The base of a model servo has to be closed by a cover that comes off with a screwdriver. Dimensions in mm, from the centre of the outline and the base plane z 0.

- It meets the body at z 2.8, outline 28.5x13, body walls 1.0 thick. Inside, the body's corners are filled by columns rounded to 1.55 about the screws, with 0.3 radii where they meet the walls.
- Four screws, 1.4 with heads 2.7 across and 1.1 high, enter from below at x ±12.6, y ±4.85 and clamp the whole case.
- The motor's back is at z 1.7, x 5.4. Its can is 12.0 across and 10.0 over the flats, which face the sides; an end cap 4.0 across reaches down to z 1.3, through a hole in the foam. A foam pad 1.0 thick must be squeezed to 0.7 behind it.
- A circuit board, 10.7 wide, has its underside at z 3.4, from x -12.1 to -0.7.
- A rubber lead grommet passes through the -x end wall on the seam: neck 5.0 wide and 2.4 high, to be squeezed to 2.1. Its flange inside the wall is 5.0 wide, 3.4 high and 0.9 thick.
- 100,000 a year, dry use up to 60 °C.

A shallow tray does the job, moulded in PA6-GF30 so that the corners don't creep away under the screw heads. Its floor is 1.0 mm thick, which leaves exactly the 0.7 mm that the foam needs behind the motor.

Each corner has a recess 1.0 mm deep for a screw head. The 1.1 mm heads stand 0.1 mm proud; I accept that to keep 1.8 mm of plastic under them.

Lips along the sides and at the motor end locate the cover inside the body walls with 0.05 mm of play. They rise to z 3.25, 0.15 mm short of the board. No lip stops the cover towards the lead end; there the screws do, with 0.1 mm of play in their 1.6 mm holes. The end wall has half of the grommet's notch, 1.05 mm deep, so that two such halves squeeze the neck to 2.1 mm.

The mould gate sits in a dimple 0.25 mm deep in the base, and its stub ends level with the base.

The part in CadQuery (millimetres):

```python
"""Bottom cover."""

import math
import cadquery as cq

CASE_L = 28.5
CASE_W = 13.0
CORNER_R = 0.9
EDGE_R = 0.3
ROOT_R = 0.3
WALL, DRAFT = 1.0, 0.5
LID_Z = 2.8
SCREW_X, SCREW_Y = 12.6, 4.85
SCREW_HOLE = 1.6
LIP_T = 0.8
LIP_PLAY = 0.05
BREAK = 0.1
MOULD_PLAY = 0.1
RECESS_R, RECESS_DEPTH = 1.5, 1.0
DIMPLE_X, DIMPLE_D, DIMPLE_DEPTH, PIP_D = -1.0, 1.9, 0.25, 0.8
NECK_W = 5.0
NOTCH_H = 2.1
MODULE_1, PINION_1, WHEEL_1 = 0.2, 9, 51
MODULE_4, PINION_4, WHEEL_4 = 0.35, 12, 29
FINE_LEAD_IN = 0.15
OUT_X = -CASE_L / 2 + CASE_W / 2
MIDDLE_X = OUT_X + MODULE_4 * (PINION_4 + WHEEL_4) / 2
MOTOR_X = MIDDLE_X + MODULE_1 * (PINION_1 + WHEEL_1) / 2
MOTOR_D = 12.0
COLUMN_R = 1.55
BOARD_Z = 3.4
BOARD_GAP = 0.15
BOARD_X1 = MOTOR_X - MOTOR_D / 2 - BOARD_GAP
SCREWS = [(sx * SCREW_X, sy * SCREW_Y) for sx in (-1, 1) for sy in (-1, 1)]


def corners(radius):
    """The four corners of the case, each rounded about its screw."""
    size = 4 * radius
    centres = [(x + math.copysign(radius, x), y + math.copysign(radius, y)) for x, y in SCREWS]
    return cq.Sketch().push(centres).rect(size, size).reset().vertices().fillet(radius).reset()


def room(boss_r):
    """The inside of a shell at its mouth, between the four screw bosses."""
    x, y = (size / 2 - WALL - 0.001 for size in (CASE_L, CASE_W))
    off_wall = cq.selectors.BoxSelector((-x, -y, -1), (x, y, 1))
    return (
        cq.Sketch()
        .rect(CASE_L - 2 * WALL, CASE_W - 2 * WALL)
        .face(corners(boss_r), mode="s")
        .reset()
        .vertices(-off_wall)
        .fillet(ROOT_R)
        .reset()
    )


cover = (
    cq.Workplane("XY", origin=(0, 0, LID_Z))
    .placeSketch(cq.Sketch().rect(CASE_L, CASE_W).vertices().fillet(CORNER_R).reset())
    .extrude(-LID_Z, taper=DRAFT)
    .cut(cq.Workplane("XY").placeSketch(corners(RECESS_R)).extrude(RECESS_DEPTH))
)
cover = cover.faces("<Z").edges().fillet(EDGE_R)
cover = (
    cover.edges()
    .filter(lambda e: abs(e.Center().z - RECESS_DEPTH) < 0.001)
    .filter(lambda e: max(abs(e.Center().x) - SCREW_X, abs(e.Center().y) - SCREW_Y) > WALL)
    .fillet(BREAK)
)
cover = cover.cut(
    cq.Workplane("XY", origin=(DIMPLE_X, 0, 0))
    .circle(DIMPLE_D / 2)
    .circle(PIP_D / 2)
    .extrude(DIMPLE_DEPTH)
)

# Tray, whose floor backs the motor's pad
cover = cover.cut(
    cq.Workplane("XY", origin=(0, 0, LID_Z))
    .placeSketch(room(RECESS_R + LIP_T))
    .extrude(WALL - LID_Z, taper=DRAFT)
)
# notch for the strain relief
cover = cover.cut(cq.Workplane("XY", origin=(-CASE_L / 2, 0, LID_Z)).box(3 * WALL, NECK_W, NOTCH_H))

# Lips that locate it in the middle case; those along the sides stop just short of the board
lip_x, lip_y = (size / 2 - WALL - LIP_PLAY for size in (CASE_L, CASE_W))
lip_start = -SCREW_X + COLUMN_R + ROOT_R + MOULD_PLAY
for top, reach in ((BOARD_Z - BOARD_GAP, 0), (LID_Z, LIP_T / 2)):
    lips = (
        cq.Workplane("XY", origin=(0, 0, WALL))
        .pushPoints([((lip_start + BOARD_X1) / 2, side * (lip_y + (reach - LIP_T) / 2)) for side in (-1, 1)])
        .rect(BOARD_X1 - lip_start, LIP_T + reach)
        .extrude(top - WALL)
    )
    end_lip = (
        cq.Workplane("XY", origin=(lip_x + (reach - LIP_T) / 2, 0, WALL))
        .rect(LIP_T + reach, SCREW_Y + WALL)
        .extrude(top - WALL)
    )
    cover = cover.union(lips).union(end_lip)
cover = cover.faces(">Z").edges().chamfer(FINE_LEAD_IN)

cover = cover.cut(cq.Workplane("XY").pushPoints(SCREWS).circle(SCREW_HOLE / 2).extrude(LID_Z))

result = cover
```
